This upright wall divides the drive bay from the battery bay of a pallet stacker. Measure y from the centre line, z from the floor.

- Welded between side plates 780 apart; two legs, 120 wide at y ±250, z 20–75, butt on its rear.
- Drive bracket in front: M12 at y ±90, z 400/470. The wheel, 160 ahead, brings 9 kN upward and 3.5 kN fore and aft at the floor.
- Pump: M10, y 178/343, z 490/550.
- Controllers: M6, y −325/−191, z 320/500/585/695.
- M5 units: y −112/142, z 654; y −247/−133/−114/−34/−10/70/94/174, z 745; y −54/30, z 825.
- Cables and a hose cross at y −240, −182, 115 and 186, z 795–830. Grommets for 36 mm holes: y 362, z 790; y −340, z 230.
- Covers lie on top at z 889, M6 from above at y ±310, −275, −15.

The battery rolls past 1.5 mm behind. 200 a year.

The wall carries the drive unit and most of the power electrics, so it is one flat S355 plate, laser cut and then drilled and tapped in a jig. It needs no bends and welds straight to its neighbours.

The bracket's moment is 9 × 0.16 + 3.5 × 0.435 = 3.0 kN m. Over screw rows 70 mm apart that is about 21 kN a screw. With the battery only 1.5 mm away, the M12 heads must sit flush, so their holes are countersunk from the rear. A 12 mm plate leaves about 5 mm of straight hole under each countersink.

All units on the front screw into tapped holes, so nobody has to hold a nut in the battery bay. The upper cables pass through two windows 70 mm high with 20 mm corners, which let plugs through as well. The top edge has M6 threads 14 mm deep for the covers, and its corners are cut off by 20 mm.

The part in CadQuery (millimetres):

```python
"""Bulkhead."""

import cadquery as cq

CLEAR = {3: 3.4, 4: 4.5, 5: 5.5, 6: 6.6, 8: 9, 10: 11, 12: 13.5, 16: 17.5, 22: 22.5}
COUNTERSINK_D = 27.2  # ISO 10642 M12
HALF, SIDE_T, WALL_T = 400, 10, 12
INSIDE = HALF - SIDE_T
BODY_Z = (30, 855)
BULKHEAD_X, REAR_WALL_X = 210, 435  # their front faces
LID_Z = 889
LARGE_HOLE = 36
HOSE_Z = (520, 790)  # at the power unit, and at the cylinders above the battery's way out
RAM_AT = (505, 362)


def grid(us, vs):
    return [(u, v) for u in us for v in vs]


LID_SCREWS = grid((BULKHEAD_X + WALL_T / 2, REAR_WALL_X + WALL_T / 2), (-310, 310))
BRACKET_SCREWS = grid((-90, 90), (400, 470))
LID_END = REAR_WALL_X + WALL_T + 4
CONNECTOR_PLATE = (BULKHEAD_X - 6, LID_END, -290, 0)  # it stays on the chassis when the lid comes off
CONNECTOR_PLATE_SCREWS = grid((BULKHEAD_X + WALL_T / 2, REAR_WALL_X + WALL_T / 2), (CONNECTOR_PLATE[2] + 15, CONNECTOR_PLATE[3] - 15))
BULKHEAD_WAYS = [(RAM_AT[1], HOSE_Z[1]), (-340, 230)]
ON_BULKHEAD = {"Traction controller": ((-258, 410), 150, 200, 65, 6), "Steering controller": ((-258, 640), 150, 130, 50, 6),
               "Distribution box": ((15, 654), 270, 84, 35, 5), "Fuse holder": ((-190, 745), 130, 60, 70, 5), "Main contactor": ((-74, 745), 96, 60, 70, 5),
               "Safety contactor": ((30, 745), 96, 60, 70, 5), "Pump contactor": ((134, 745), 96, 60, 70, 5), "Horn": ((-12, 825), 100, 70, 45, 5)}
PUMP_SCREWS = grid((178, 343), (HOSE_Z[0] - 30, HOSE_Z[0] + 30))


def unit_holes(unit):
    """The screw holes in a cased unit's base: four in a tall one, two in a low one."""
    (u, v), w, h, _, _ = unit
    return grid((u - w / 2 + 8, u + w / 2 - 8), (v - h / 2 + 10, v + h / 2 - 10) if h > 120 else (v,))


def cross_wall():
    """The outline that bulkhead and rear wall share, with the lid's screws in its top edge."""
    half = [(INSIDE, BODY_Z[0]), (INSIDE, LID_Z - 20), (INSIDE - 20, LID_Z)]
    return (
        cq.Workplane("YZ")
        .polyline(half + [(-y, z) for y, z in half[::-1]])
        .close()
        .extrude(WALL_T)
        .faces(">Z")
        .workplane(origin=(0, 0, LID_Z))
        .pushPoints([(WALL_T / 2, y) for _, y in LID_SCREWS[:2] + CONNECTOR_PLATE_SCREWS[:2]])
        .hole(6, 14)
    )


wall = cross_wall()
for y0, y1 in ((-290, -110), (90, 260)):
    window = (
        cq.Workplane("YZ")
        .center((y0 + y1) / 2, (780 + 850) / 2)
        .rect(y1 - y0, 850 - 780)
        .extrude(WALL_T)
        .edges("|X")
        .fillet(20)
    )
    wall = wall.cut(window)

wall = (
    wall.faces(">X")
    .workplane(origin=(WALL_T, 0, 0))
    .pushPoints(BULKHEAD_WAYS)
    .hole(LARGE_HOLE)
    .pushPoints(PUMP_SCREWS)
    .hole(10)
)
for unit in ON_BULKHEAD.values():
    wall = wall.pushPoints(unit_holes(unit)).hole(unit[4])
wall = wall.pushPoints(BRACKET_SCREWS).cskHole(CLEAR[12], COUNTERSINK_D, 90)

result = wall
```
